The rear of a toy gearmotor needs a cover through which a child can see the motor. Depths are from the rear face of the housing that it closes, which is 29.6 mm square.
- The motor's rear boss, 10 mm across on the axis, reaches 6.0 mm deep. The cover must stop the motor from sliding back.
- Two solder tags at 7.5 mm either side of the axis reach 5.7 mm.
- A lead of two 1.5 mm cores leaves to the rear, 9.8 mm from the axis. A collar clamped on it inside is 6.4 mm across, 4.4 mm over its flats and 1.6 mm long.
- A tug or twist on the lead must not reach the tags.
- Two 2.2 mm screws, at (12.2, -12.2) and (-12.2, 12.2) mm, enter from behind.
- Must survive falls from a table.
- 60,000 a year.

Seeing the motor and surviving falls both point to clear polycarbonate, injection moulded as a round cup with walls of about 1.5 mm.

The middle of the floor lies 6.0 mm deep and backs up the motor's boss. Around it the floor drops to 8.5 mm, which makes a ring-shaped trough for the wiring behind the tags. The lead leaves through a 3.4 mm hole in that trough, too small for the collar, so a pull ends on the floor. The trough is 4.5 mm wide at the bottom and the collar measures 4.4 mm over its flats, so a twist ends there too.

Outside, the floor follows the same shape: a rim 10 mm deep round a sunk middle. Two ears, 3 mm thick, take the screws in 2.4 mm holes. Six low ribs round the side give fingers a grip. The cup parts at its mouth, and its sides taper to leave the mould without slides.

The part in build123d (millimetres):

```python
"""Motor cap. z = 0 is the motor's front face; the housing's rear face lies at z = -21, and depths run from there toward -z."""

import math
from build123d import *

DRAFT = 1
SCREW_CLEAR = 2.4
CAN_LENGTH = 25
CAN_TAIL = 2
CASE_WALL, CASE_WIDTH = 1.5, 29.6
CRADLE_BACK = -21
CAP_LUG = 3
CAP_RIM = 4
CASE_SCREWS = [(12.2, -12.2), (-12.2, 12.2)]
LEAD_HOLE = (-9.8, 0)
LEAD_WAY = 3.4
CUT = Mode.SUBTRACT


def lean(height, degrees=DRAFT):
    return abs(height) * math.tan(math.radians(degrees))


def outline(points, plane=Plane.XY):
    return plane * Face(Wire.make_polygon([(*p, 0) for p in points]))


def turned(profile):
    """A solid of revolution about z from (radius, z) corners."""
    return Solid.revolve(outline(profile, Plane.XZ), 360, Axis.Z)


def pin_hole(x, y, d, z0, z1):
    return Pos(x, y) * turned([(0, z0), (d / 2, z0), (d / 2, z1), (0, z1)])


def block(x0, x1, y0, y1, z0, z1, radius=0, degrees=DRAFT):
    """A drafted block, of the given size at z0 and smaller toward z1."""
    wires = []
    for z, less in ((z0, 0), (z1, lean(z1 - z0, degrees))):
        face = outline([(x0 + less, y0 + less), (x1 - less, y0 + less), (x1 - less, y1 - less), (x0 + less, y1 - less)], Plane.XY.offset(z))
        wires.append((face.fillet_2d(radius - less, face.vertices()) if radius else face).outer_wire())
    return Solid.make_loft(wires, ruled=True)


def lugs(z0, z1):
    """Ears for the two screws of the round motor."""
    ears = []
    for x, y in CASE_SCREWS:
        ears.append(Rot(0, 0, math.degrees(math.atan2(y, x))) * block(11, math.hypot(x, y) + 2.7, -2.7, 2.7, z0, z1, radius=2.5))
    return ears


floor, r = -CAN_LENGTH - CAN_TAIL, CASE_WIDTH / 2
with BuildPart() as part:
    add(turned([(0, CRADLE_BACK), (r, CRADLE_BACK), (r - 0.3, floor - 2), (r - 2, floor - CAP_RIM), (6.5, floor - CAP_RIM), (5.5, floor - CASE_WALL), (0, floor - CASE_WALL)]))
    add(lugs(CRADLE_BACK, CRADLE_BACK - CAP_LUG))
    for k in range(6):
        add(Rot(0, 0, 60 * k - 15) * block(r - 1, r + 0.7, -1.6, 1.6, CRADLE_BACK, floor - 1.6))  # grip ribs
    add(turned([(0, CRADLE_BACK + 1), (r - 1.4, CRADLE_BACK + 1), (r - 1.7, floor - 1.4), (r - 2.7, floor - 2.5), (7.6, floor - 2.5), (6.6, floor), (0, floor)]), mode=CUT)
    for x, y in CASE_SCREWS:
        add(pin_hole(x, y, SCREW_CLEAR, CRADLE_BACK + 1, floor), mode=CUT)
    add(pin_hole(*LEAD_HOLE, LEAD_WAY, floor - 6, floor - 1), mode=CUT)

result = part.part
```
